A grain caught by a closing seed gate must not jam it. This part forms the edge that the gate shuts against, at each of three ports.

Origin: the spreader's axis, at the deck's underside. The port's closing edge is a radial line, from radius 22 to 48. The deck is 3 mm thick, and behind that line you may have it cut or pocketed from below to suit. The gate is a flat plate that turns 0.4 mm below the deck. When shut, its edge has passed the closing line by 7°. Grains measure up to 5 mm. The servo can give the gate 2.6 N·m.

Seed treated with oily dressings slides over the part all day, and it must not creep out of place. Number needed: 60,000 a year.

If the edge itself gives way, a trapped grain lifts it and the gate still shuts. So I make a flat rubber tongue, die-cut from 2 mm sheet. Nitrile stands the oily dressings, and a flat part needs no mould.

The length of the free tongue follows from the gate. At radius 48, 7° is 5.9 mm of overrun. With the hard deck starting 11 mm behind the closing line, 5.1 mm remains between it and the gate's edge, enough for the largest grain.

The tongue is 24.8 mm wide, a little less than the port, so that it can lift without rubbing at its sides. Behind it the lip widens to a heel of 30 × 9 mm. That lies in a pocket under the deck and is bonded there, and its shoulders stop the lip from being dragged toward the port. The inner corners are rounded to 0.6 mm, against tearing.

The model, in CadQuery:

```python
"""Gate lip. The closing edge of a seed port: it lifts over a granule that the gate has caught. Its heel lies in a pocket under the deck."""

import cadquery as cq

PORT_R0 = 22
PORT_R1 = 48
LIP_FREE, LIP_HEEL, LIP_T = 11, 8, 2  # the shut gate's edge stays a granule of 5 mm from the hard deck

x0, x1, root, heel = PORT_R0 + 0.5, PORT_R1 - 0.7, 1 - LIP_FREE, -LIP_FREE - LIP_HEEL
lip = (
    cq.Workplane("XY")
    .polyline([
        (x0, 0), (x0, root), (PORT_R0 - 2.5, root), (PORT_R0 - 2.5, heel),
        (PORT_R1 + 1.5, heel), (PORT_R1 + 1.5, root), (x1, root), (x1, 0),
    ])
    .close()
    .extrude(LIP_T)
    # the inner corners, between lip and heel
    .edges("|Z and (not (<X or >X or <Y or >Y))")
    .fillet(0.6)
    # the outer corners
    .edges("|Z and (<X or >X or <Y or >Y)")
    .fillet(1)
)

result = lip
```
